A bracket to hold an M8 x 1 inductive switch beside a gripper's body. One goes on each side, and the same piece must fit both, turned over. That makes 6,000 a year.

The body's side face is x 0, and the bracket's mid-height is z 0. The switch stands along z at x 5, y 0; its thread measures 7.79 to 7.97 over the crests. Two blind M2.5 threads in the side face, 5.5 deep, at y ±11.5, z 0, take button-head screws 12 long with heads 4.7 across. The body has a shoulder at z 7.75 with a 0.5 fillet in the corner, and sticks out 16.5 mm there. The bracket may use that width, 20 mm of height and 42 of length.

Customers fit the switch themselves and must be able to clamp and free it without taking the bracket off. Many brackets will stay empty, and tightening one at 0.1 N m then must not break it.

The two screws share the work: the rear one holds the bracket, and the front one clamps the switch. A 2 mm slit runs from the front end into the 8 mm bore, and the front screw draws it shut. The switch can then be changed while the rear screw stays tight.

The clamping side has to bend without cracking. It hangs on a leaf 2 mm thick behind the bore, freed by a second slit, and I estimate about 50 MPa there at 0.1 N m. If no switch is fitted, a land in the slit stops the jaw after 1 mm.

Glass-filled nylon, PA6-GF30, stands that and moulds well. The block is 10.7 x 40 x 15.5 and symmetrical about mid-height, so one mould serves both sides. Draft is 0.6°. Pockets round the fixing screw and in the jaw keep thick sections down, and two slides form the bore and slits. Bevelled rear edges clear the fillet.

The part in FreeCAD (millimetres):

```python
"""Sensor bracket. The front screw draws the slit shut on the sensor; the rear screw holds the bracket."""

import FreeCAD as App
import Part
from FreeCAD import Vector
from math import radians, tan

EDGE = 0.25  # broken edges
BRACKET_T, BRACKET_H, BRACKET_CORNER = 10.7, 15.5, 0.6
BRACKET_LENGTH, BRACKET_WALL = 40, 2
SENSOR_D, SENSOR_OFFSET = 8, 5  # takes an M8 x 1 switch, 7.79 to 7.97 over its crests (ISO 965)
SLIT_X, SLIT_W = 3.1, 2
CLAMP_TRAVEL, CLAMP_STOP_YS = 1, (-12.3, -8.8)  # a land in the slit stops the jaw if no switch is fitted
LEAF_T, LEAF_SLIT_W, LEAF_END_Y = 2, 1.5, 8  # the jaw hangs on a leaf behind the bore; about 50 MPa as tightened
JAW_CORE, JAW_CORE_Y, JAW_CORE_Z = (13, 2, 0.8), -11.5, 3.5  # cores out the jaw
BRACKET_SCREW_Y = 11.5
BRACKET_HOLE_D, BRACKET_INNER_HOLE_D, BRACKET_CBORE_D, BRACKET_CBORE = 2.8, 3.2, 5.1, 2.4
DRAFT = 0.6


def grown(oval, by):
    length, width, radius = oval
    return length + 2 * by, width + 2 * by, radius + by


def oval_wire(oval, z):
    """A rounded rectangle about the Z axis, its length along X."""
    length, width, radius = oval
    x, y = length / 2 - radius, width / 2 - radius
    corners = ((x, y, 0), (-x, y, 90), (-x, -y, 180), (x, -y, 270))
    arcs = [Part.makeCircle(radius, Vector(cx, cy, z), Vector(0, 0, 1), a, a + 90) for cx, cy, a in corners]
    edges = []
    for arc, following in zip(arcs, arcs[1:] + arcs[:1]):
        edges += [arc, Part.makeLine(arc.Vertexes[-1].Point, following.Vertexes[0].Point)]
    return Part.Wire(edges)


def oval_core(oval, height, by):
    """A rounded block up from the origin that grows by the given amount on each side."""
    return Part.makeLoft([oval_wire(oval, 0), oval_wire(grown(oval, by), height)], True, True)


def wedge(length, y0, z0, y1, z1):
    """A block along X from the origin, with half-sizes y0 and z0 at its start, y1 and z1 at its end."""
    shape = Part.makeWedge(-z0, 0, -y0, -y1, -z1, z0, length, y0, y1, z1)
    shape.Placement = App.Placement(Vector(0, 0, 0), App.Rotation(Vector(1, 1, 1), 240))
    return shape


def bracket_block():
    y, z, slope = BRACKET_LENGTH / 2, BRACKET_H / 2, tan(radians(DRAFT))
    behind, ahead = BRACKET_CORNER, BRACKET_T - BRACKET_CORNER
    block = wedge(BRACKET_T, y + behind * slope, z + behind * slope, y - ahead * slope, z - ahead * slope)
    block = block.makeChamfer(EDGE, [e for e in block.Edges if e.CenterOfMass.x > 1])
    # Bevels behind the parting line clear the fillet at the housing's shoulder
    return block.common(wedge(BRACKET_T, y - EDGE * behind, z - behind, y + EDGE * ahead, z + ahead))


def bracket_clamp_room():
    """The sensor bore, its two slits and the jaw's core, from the bracket's middle up, with draft."""
    mouth, jaw, spread = -BRACKET_LENGTH / 2 - 1, SLIT_X + SLIT_W, BRACKET_H * tan(radians(DRAFT))
    stop, (y0, y1) = SLIT_X + CLAMP_TRAVEL, CLAMP_STOP_YS

    wires = []
    for z, by in ((0, 0), (BRACKET_H, spread)):
        points = [(jaw + by, mouth), (jaw + by, y0 + by), (stop + by, y0 + by), (stop + by, y1 - by),
                  (jaw + by, y1 - by), (jaw + by, 0), (SLIT_X - by, 0), (SLIT_X - by, mouth)]
        wires.append(Part.makePolygon([Vector(px, py, z) for px, py in points + points[:1]]))
    slit = Part.makeLoft(wires, True, True)

    wires = []
    x = BRACKET_T - LEAF_T - LEAF_SLIT_W / 2
    low, high = LEAF_SLIT_W / 2, LEAF_END_Y - LEAF_SLIT_W / 2
    for z, by in ((0, 0), (BRACKET_H, spread)):
        r = LEAF_SLIT_W / 2 + by
        a, b = Vector(x + r, high, z), Vector(x - r, high, z)
        c, d = Vector(x - r, low, z), Vector(x + r, low, z)
        wires.append(Part.Wire([
            Part.Arc(a, Vector(x, high + r, z), b).toShape(),
            Part.makeLine(b, c),
            Part.Arc(c, Vector(x, low - r, z), d).toShape(),
            Part.makeLine(d, a),
        ]))
    leaf_slit = Part.makeLoft(wires, True, True)

    jaw_core = oval_core(JAW_CORE, BRACKET_H - JAW_CORE_Z, spread)
    jaw_core.Placement = App.Placement(Vector((jaw + BRACKET_T) / 2, JAW_CORE_Y, JAW_CORE_Z),
                                       App.Rotation(Vector(0, 0, 1), 90))

    # Broken lips along the slit's mouth
    x, z, r = SLIT_X + SLIT_W / 2, BRACKET_H / 2, (SLIT_W + spread) / 2 + EDGE
    lips = Part.Face(Part.makePolygon([Vector(x + r, mouth, z), Vector(x, mouth, z + r), Vector(x - r, mouth, z),
                                       Vector(x, mouth, z - r), Vector(x + r, mouth, z)]))
    lips = lips.extrude(Vector(0, y0 - mouth, 0))

    centre = Vector(SENSOR_OFFSET, 0, 0)
    bore = Part.makeCone(SENSOR_D / 2, SENSOR_D / 2 + spread, BRACKET_H, centre)
    bore.rotate(centre, Vector(0, 0, 1), -100)  # the cone's seam falls in the slit
    return bore.multiFuse([slit, leaf_slit, jaw_core, lips]).removeSplitter()


def core_pins(x, d, depth):
    """Drafted pins at both bracket screws, from x along X."""
    return [Part.makeCone(d / 2 + abs(depth) * tan(radians(DRAFT)), d / 2, abs(depth),
                          Vector(x, y, 0), Vector(depth, 0, 0))
            for y in (-BRACKET_SCREW_Y, BRACKET_SCREW_Y)]


def bracket_cores():
    """The bracket's hollows that open toward the housing, and those that open outward."""
    inside, rib, meet = BRACKET_H - 2 * BRACKET_WALL, 0.6 * BRACKET_WALL, SLIT_X + CLAMP_TRAVEL / 2
    slope = tan(radians(DRAFT))

    # A stepped pocket round the boss of the fixing screw; the shallow step runs into the deep one
    steps = []
    for start, end, floor in (
        (SENSOR_D / 2 + BRACKET_WALL, BRACKET_SCREW_Y + BRACKET_WALL, LEAF_T + LEAF_SLIT_W),
        (LEAF_END_Y + BRACKET_WALL, BRACKET_LENGTH / 2 - BRACKET_WALL, BRACKET_CBORE / 2),
    ):
        depth = BRACKET_T - BRACKET_WALL - floor
        step = oval_core((end - start, inside, 1), depth, -depth * slope)
        step.Placement = App.Placement(Vector(0, (start + end) / 2, 0), App.Rotation(Vector(1, 1, 1), 120))
        steps.append(step)
    pocket = steps[0].fuse(steps[1]).removeSplitter()

    centre, boss_r = Vector(0, BRACKET_SCREW_Y, 0), BRACKET_INNER_HOLE_D / 2 + rib
    boss = Part.makeCone(boss_r, boss_r + BRACKET_T * slope, BRACKET_T, centre, Vector(1, 0, 0))
    boss.rotate(centre, Vector(1, 0, 0), 90)  # the cone's seam falls in the rib
    web = wedge(BRACKET_T, BRACKET_SCREW_Y, rib / 2, BRACKET_SCREW_Y, rib / 2 + BRACKET_T * slope)
    pocket = pocket.cut(boss).cut(web)

    inner = [pocket] + core_pins(0, BRACKET_INNER_HOLE_D, meet)
    outer = core_pins(BRACKET_T, BRACKET_HOLE_D, meet - BRACKET_T)
    outer += core_pins(BRACKET_T, BRACKET_CBORE_D, -BRACKET_CBORE)
    return inner + outer


block, clamp_room, cores = bracket_block(), bracket_clamp_room(), bracket_cores()
bracket = block.cut(clamp_room)
bracket = bracket.cut(clamp_room.mirror(Vector(0, 0, 0), Vector(0, 0, 1)))
for core in cores:
    bracket = bracket.cut(core)

result = bracket.removeSplitter()
Part.show(result)
```
